High in an air shower's side wall is a bay with the blower's 380 V cable. This cover closes it toward the chamber. Sizes are in mm from the opening's middle.

- Opening: 860 wide, 306 high. The cover's face is flush with its surroundings, 4 in front of a ledge that runs all round.
- Ten M4 screws into the ledge: at ±410, ±133, and at 0 and ±205, ±133. Welding may put them 2.5 out sideways and 0.75 in height. They enter threaded standoffs that stand 2.8 proud of the ledge, have washers of 12 under their heads, and earth the cover.
- Foam, 20 wide, is stuck to the back; its outer edge is 840 x 286.
- Two M5 studs at ±310, +133 hang the cover while its screws are out; two more at ±355, 0 hold knobs. All are clinched in.
- It must not open without a tool.
- Bare hands lift it; isopropanol wipes it.
- One per cabin, 400 a year.

Hands will hold this sheet by its rim, so no sharp edge may be left there. I fold an open hem behind all four sides. With a 1 mm sheet and a 1 mm inside radius the hem is 4 mm thick, exactly the depth to the ledge. The cover therefore rests on its own hems with its face flush. They also stiffen a panel that would otherwise flap.

The outside is 858 x 304 mm, a 1 mm gap all round. Each hem reaches 8 mm in from the edge and stops 1 mm short of the foam.

At the four corners the hems' cut ends stay bare. Those of the side hems are 8 mm wide and lie only 2 mm in from the top and bottom edges, where a hand meets them; left sharp, they would cut it. I therefore have the blank's outline rounded to 0.3 mm all round, on both faces, before it is folded. The four stud holes keep their square edges, whose metal the studs need to clinch.

The ten screw holes are level slots of 9 x 5.5 mm. An M4 screw can lie 2.5 mm off sideways and 0.75 mm off in height, as the welded box needs. Four 5 mm holes take the clinched studs.

Stainless 304 needs no paint, which the knobs and the alcohol would wear. Laser, edge deburrer and press brake make it without special tools.

The model, in build123d:

```python
"""Upper cover."""

from build123d import *

HEIGHT = 2180
ROOM_D = 860
BASE_H = 55
T_SKIN = 1
Y_ROOM = ROOM_D / 2
STUD = 5  # the largest flush stud that clinches in a sheet of 1
TAPPING_CLEAR = 4.8
TAPPING_SLOT = 9
HEM, HEM_LEG = 4, 6  # a cover's thickness over its hems
LEDGE_W = 32
SEAMS = (BASE_H + LEDGE_W, 560, 1680, 1986, HEIGHT - LEDGE_W)  # middles of the ledge strips
COVER_GAP, SCREW_INSET, SCREW_ROW = 1, 20, (-205, 0, 205)
COVER_W, Y_SCREWS = ROOM_D - 2 * COVER_GAP, Y_ROOM - SCREW_INSET
LOWER, MIDDLE, UPPER = range(3)
COVER_H = [b - a - 2 * COVER_GAP for a, b in zip(SEAMS, SEAMS[1:4])]
SIDE_SCREWS = {MIDDLE: 7, UPPER: 2}
HANGER_PITCH = 620
KNOB_PITCH = 710
COVER_SLOT = (9, 5.5)  # level: it takes 2.5 of a welded box's width and racking, and 0.75 in the heights


def corners(size, at=(0, 0)):
    """The four corners of a rectangle."""
    return [(at[0] + i * size[0] / 2, at[1] + j * size[1] / 2) for j in (-1, 1) for i in (-1, 1)]


def pair(pitch, at=(0, 0)):
    return [(at[0] + i * pitch / 2, at[1]) for i in (-1, 1)]


def strip(start, heading, steps, t):
    """Section of a sheet that lies to the left of a line. A step is a length, or a bend (degrees to the left, inside radius)."""
    at, way = Vector(*start), Vector(1, 0).rotate(Axis.Z, heading)
    sides = [at, at + way.rotate(Axis.Z, 90) * t]
    edges = [Edge.make_line(*sides)]
    for step in steps:
        if isinstance(step, tuple):
            angle, radius = step
            centre = sides[0] + way.rotate(Axis.Z, 90) * (radius + t if angle > 0 else -radius)
            arcs = [[centre + (p - centre).rotate(Axis.Z, angle * k) for k in (0, 0.5, 1)] for p in sides]
            edges += [Edge.make_three_point_arc(*arc) for arc in arcs]
            sides, way = [arc[2] for arc in arcs], way.rotate(Axis.Z, angle)
        else:
            edges += [Edge.make_line(p, p + way * step) for p in sides]
            sides = [p + way * step for p in sides]
    return Face(Wire.combine(edges + [Edge.make_line(*sides)])[0])


def run(section, plane, length, both=True):
    """Extrudes a section, about its plane or from it."""
    with BuildSketch(plane) as profile:
        add(section)
    extrude(profile.sketch, amount=length / 2 if both else length, both=both)


def holes(points, d, plane=Plane.XY, reach=5):
    """Holes that reach so far to each side of a plane."""
    with Locations(plane), Locations(*points):
        Cylinder(d / 2, 2 * reach, mode=Mode.SUBTRACT)


def screw_slots(points, angle=0, size=(TAPPING_SLOT, TAPPING_CLEAR)):
    """Where modules and covers meet: they take up the weldments' tolerances."""
    with BuildSketch() as outlines:
        with Locations(*points):
            SlotOverall(*size, rotation=angle)
    extrude(outlines.sketch, amount=5, both=True, mode=Mode.SUBTRACT)


def top_row(cover):
    return COVER_H[cover] / 2 + COVER_GAP - SCREW_INSET


def cover_screws(cover):
    """Screws of a cover, from its middle. The lower cover, which the suction draws shut, has four thumb screws."""
    top = top_row(cover)
    if cover == LOWER:
        return corners((2 * SCREW_ROW[-1], 2 * top))
    count = SIDE_SCREWS[cover]
    sides = [(y, top * (2 * k / (count - 1) - 1)) for y in (-Y_SCREWS, Y_SCREWS) for k in range(count)]
    return sides + [(y, z) for z in (-top, top) for y in SCREW_ROW]


def cover_hangers(cover):
    return pair(HANGER_PITCH, (0, top_row(cover)))


def cover_sheet(cover):
    """Face on z = 0, an open hem behind each edge; the hems bear on the ledges."""
    # The blank's outline is rounded to 0.3 on both faces before folding, which is not drawn; the stud holes stay square
    width, height = COVER_W, COVER_H[cover]
    for plane, across, along in ((Plane.XZ, width, height - HEM), (Plane.YZ, height, width - HEM - 2 * HEM_LEG - 1)):
        hem = (180, T_SKIN)
        run(strip((HEM_LEG + (HEM - across) / 2, HEM), 180, [HEM_LEG, hem, across - HEM, hem, HEM_LEG], T_SKIN), plane, along)
    screw_slots(cover_screws(cover), size=COVER_SLOT)
    holes(cover_hangers(cover) + pair(KNOB_PITCH), STUD)


with BuildPart() as part:
    cover_sheet(UPPER)

result = part.part
```
